An operator teaches a robot from a touch-screen pendant that stays on the control cabinet's roof. This piece holds it. Datum: the middle of four 5.5 mm holes in the 3 mm roof, 86 mm apart across and 36 front to back, at the roof's top face.

- Pendant: 1.5 kg, with a flat back and four M4 threads on a 75 mm square, 10 mm deep.
- The middle of that square lies 96 mm above the datum and 2 mm in front of it.
- The pendant's back slopes at 46° to the level, rising away from the operator.
- The roof can be reached from inside the cabinet.
- A hand may lean on the screen with 200 N, up to 60 mm above the square's middle along the slope.
- Rental use, indoors.
- Quantity: 200 a year.

One strip, bent twice, makes the whole holder: a foot on the roof, a short upright and a leaf sloped at 46°. It is laser-cut from S235, 5 mm thick and 110 mm wide, which takes in both hole patterns.

The foot runs back under the leaf. This puts the pendant above its own screws, but leaves no room for a key from above. The foot's four holes are therefore tapped M5, and the screws come up through the roof from inside. The leaf has four 4.5 mm holes for the pendant's own threads.

Leaning on the screen bends the strip most at the foot. With the hand at its highest, 200 N acts there on a lever of about 159 mm, so 32 N m on a section modulus of 110 × 5² / 6 = 458 mm³. That is 69 MPa, far below the steel's 235.

CAD program (build123d, mm):

```python
"""Pendant stand, drawn on its side: x runs back from the operator, y up and z across. The brief's datum is at (-462.06, 1070, 55)."""

from dataclasses import dataclass
from build123d import *

PITCH = {3: 0.5, 4: 0.7, 5: 0.8, 6: 1, 8: 1.25, 10: 1.5, 12: 1.75, 16: 2}
CLEARANCE = {3: 3.4, 4: 4.5, 5: 5.5, 6: 6.6, 8: 9, 10: 11, 12: 13.5}
CAP_HEAD = {3: (5.5, 2.5), 4: (7, 3), 5: (8.5, 4), 6: (10, 5), 8: (13, 6), 10: (16, 8), 12: (18, 10)}  # ISO 4762: head, key
SUNK_HEAD, SUNK_BELOW = 2.24, 0.3  # ISO 10642: head in diameters, and how far it lies under the face
CABINET_TOP = 1070
PENDANT, PENDANT_EDGE, PENDANT_TILT, VESA = (316, 238, 32), (-612, 1096), 46, 75
STAND_W = 110
STAND_T = 5
STAND_FOOT = 78
STAND_LEAF = 112
UP, DOWN = Vector(0, 0, 1), Vector(0, 0, -1)
BELOW = (Align.CENTER, Align.CENTER, Align.MAX)


def bent_section(path, thickness):
    """The section of a bent sheet. path: its outer corners, turning left; the inner radius is one thickness."""
    points = [Vector(*p) for p in path]
    normals = [UP.cross((b - a).normalized()) for a, b in zip(points, points[1:])]
    inner = [p + (m + n) * (thickness / (1 + m.dot(n))) for p, m, n in zip(points, normals[:1] + normals, normals + normals[-1:])]
    with BuildSketch() as section:
        with BuildLine():
            FilletPolyline(points, radius=2 * thickness)
            FilletPolyline(inner, radius=thickness)
            Line(points[0], inner[0])
            Line(points[-1], inner[-1])
        make_face()
    return section.sketch


def both_sides(points, z=0):
    return [Vector(side * x, y, z) for x, y in points for side in (-1, 1)]


def four(x, y, z=0):
    return both_sides([(x, -y), (x, y)], z)


def inward(point):
    return Vector(-point.X, -point.Y, 0).normalized()


@dataclass(frozen=True, eq=False)
class Drilling:
    """A hole from at along a direction: drilled to d and depth, then tapped, reamed, countersunk or counterbored."""

    at: Vector
    along: Vector
    d: float
    depth: float
    tap: float = 0
    tap_depth: float = 0
    pitch: float = 0
    sink: float = 0
    counterbore: tuple = ()
    ream: bool = False

    def moved(self, place):
        at = (place * Pos(self.at)).position
        return Drilling(**{**vars(self), "at": at, "along": (place * Pos(self.at + self.along)).position - at})

    def seat(self, lift=0):
        """Where a screw's head bears, lift above the mouth."""
        below = self.counterbore[1] if self.counterbore else SUNK_BELOW if self.sink else 0
        return Plane(self.at + self.along * (below - lift), z_dir=-self.along).location


def tapped(points, along, m, depth, through=False, pitch=0):
    pitch = pitch or PITCH[m]
    return [Drilling(Vector(p), Vector(along or inward(p)), round(m - pitch, 1), depth if through else depth + 3 * pitch, m, depth, pitch) for p in points]


def plain(points, along, d, depth, **more):
    return [Drilling(Vector(p), Vector(along or inward(p)), d, depth, **more) for p in points]


def passing(points, along, m, depth, sunk=False, counterbore=0):
    return plain(points, along, CLEARANCE[m], depth, sink=round(SUNK_HEAD * m + 2 * SUNK_BELOW, 2) if sunk else 0, counterbore=(CAP_HEAD[m][0] + 0.5, counterbore) if counterbore else ())


def drill(*patterns):
    """Cuts patterns of like holes from the part being built."""
    for holes in patterns:
        first = holes[0]
        with Locations(*[Plane(hole.at, z_dir=-hole.along) for hole in holes]):
            if first.sink:
                with Locations((0, 0, 1)):
                    Cone(first.d / 4, first.sink / 2 + 1, first.sink / 2 + 1 - first.d / 4, rotation=(0, 0, 45), align=BELOW, mode=Mode.SUBTRACT)
            if first.tap_depth < first.depth:
                Cylinder(first.d / 2, first.depth, align=BELOW, mode=Mode.SUBTRACT)
            if first.tap:
                Cylinder(first.tap / 2, first.tap_depth, align=BELOW, mode=Mode.SUBTRACT)
            if first.counterbore:
                Cylinder(first.counterbore[0] / 2, first.counterbore[1], align=BELOW, mode=Mode.SUBTRACT)


PENDANT_FACE = Pos(0, *PENDANT_EDGE) * Rot(PENDANT_TILT, 0, 0) * Pos(0, PENDANT[1] / 2, 0)
PENDANT_HUMP = (190, 130, 26)
VESA_Y = 34
PENDANT_BACK = -PENDANT[2] - PENDANT_HUMP[2]
VESA_POINTS = [p + Vector(0, VESA_Y, PENDANT_BACK) for p in four(VESA / 2, VESA / 2)]  # VESA 75
STAND = Plane((-STAND_W / 2, 0, 0), x_dir=(0, 1, 0), z_dir=(1, 0, 0)).location  # its section lies in y and z
STAND_KNEE, STAND_TIP = ((PENDANT_FACE * Pos(0, VESA_Y - 6 + side * STAND_LEAF / 2, PENDANT_BACK)).position for side in (-1, 1))
STAND_PATH = [(STAND_TIP.Y, STAND_TIP.Z), (STAND_KNEE.Y, STAND_KNEE.Z), (STAND_KNEE.Y, CABINET_TOP), (STAND_KNEE.Y + STAND_FOOT, CABINET_TOP)]
STAND_POINTS = [Vector(0, STAND_KNEE.Y + STAND_FOOT / 2 + 6) + p for p in four(STAND_W / 2 - 12, 18)]
STAND_THREADS = [hole.moved(STAND.inverse()) for hole in tapped([p + UP * CABINET_TOP for p in STAND_POINTS], UP, 5, STAND_T, through=True)]
STAND_LEAF_HOLES = [hole.moved(PENDANT_FACE) for hole in passing([p + DOWN * STAND_T for p in VESA_POINTS], UP, 4, STAND_T)]

with BuildPart() as stand:
    extrude(bent_section(STAND_PATH, STAND_T), STAND_W, dir=UP)
    drill([hole.moved(STAND.inverse()) for hole in STAND_LEAF_HOLES], STAND_THREADS)

result = stand.part
```
